A four-pole, 2.2 kW motor needs a stator core that carries the magnetic flux and holds the winding round a rotor of Ø97.4 x 105 mm, with a 0.3 mm air gap. An aluminium housing, bored Ø155 and shrunk on hot, must hold it by grip alone against 14.7 Nm of rated torque up to at least 100 °C, with its front end on a shoulder of Ø152.4 inside. The winding has 246 turns a phase at 230 V and 50 Hz, laid in 36 equal coil sides, each of 41 turns of three 0.6 mm enamelled wires inside a 0.25 mm liner and shut in by a wedge of 0.25 mm paper; 4,000 cores are made a year.

Alternating flux would drive eddy currents through solid steel, so the core is a stack of 210 punched sheets, 0.5 mm thick and interlocked. Bore and outside are ground after stacking.

The outside is Ø155.2, 0.2 mm over the housing's bore. Aluminium outgrows steel by about 11 millionths per degree, so the grip lasts to 20 + 0.2 / (155 × 0.000011) = 137 °C.

Each pole carries 230 / (4.44 × 50 × 246 × 0.96) = 4.4 mWb. Half of that returns through the ring behind the slots, 12.75 mm deep and 105 mm long, at about 1.6 T. The teeth are parallel-sided, 4.0 mm wide, so the flux isn't squeezed at one end.

Each of the 36 slots has about 83 mm². Its copper takes 41 × 3 × 0.283 = 35 mm², which leaves room for enamel, liner, wedge and the gaps between round wires. The slot's far end is round, so the liner bends without a crease. The mouth is 2.6 mm wide: it passes the wires, and the lips beside it back the wedge, which keeps them from slipping out again.

CAD program (CadQuery, mm):

```python
"""Stator core."""

from math import cos, radians, sin, tan
import cadquery as cq

CORE_L = 105
CORE_D = 155
CORE_BORE = 98
SLOTS, SLOT_MOUTH, SLOT_FOOT, SLOT_CENTRE, SLOT_R = 36, 2.6, 50, 61.5, 3.35  # teeth at 1.8 T, yoke at 1.6 T
STATOR_FIT = 0.2


def stator_slot(foot, centre=SLOT_CENTRE):
    """The room between parallel-sided teeth: square at foot, round about centre."""
    lean = radians(180 / SLOTS)
    x, y = centre - SLOT_R * sin(lean), SLOT_R * cos(lean)
    half = y - (x - foot) * tan(lean)
    return (
        cq.Workplane("XY")
        .moveTo(x, y)
        .lineTo(foot, half)
        .lineTo(foot, -half)
        .lineTo(x, -y)
        .threePointArc((centre + SLOT_R, 0), (x, y))
        .close()
        .extrude(CORE_L)
    )


slot = stator_slot(SLOT_FOOT).val()
slots = (
    cq.Workplane("XY")
    .polarArray(0, 0, 360, SLOTS)
    .eachpoint(lambda loc: slot.moved(loc))
)
mouths = (
    cq.Workplane("XY")
    .polarArray(CORE_BORE / 2, 0, 360, SLOTS)
    .rect(4, SLOT_MOUTH)
    .extrude(CORE_L)
)

result = (
    cq.Workplane("XY")
    .circle((CORE_D + STATOR_FIT) / 2)
    .circle(CORE_BORE / 2)
    .extrude(CORE_L)
    .cut(slots)
    .cut(mouths)
)
```
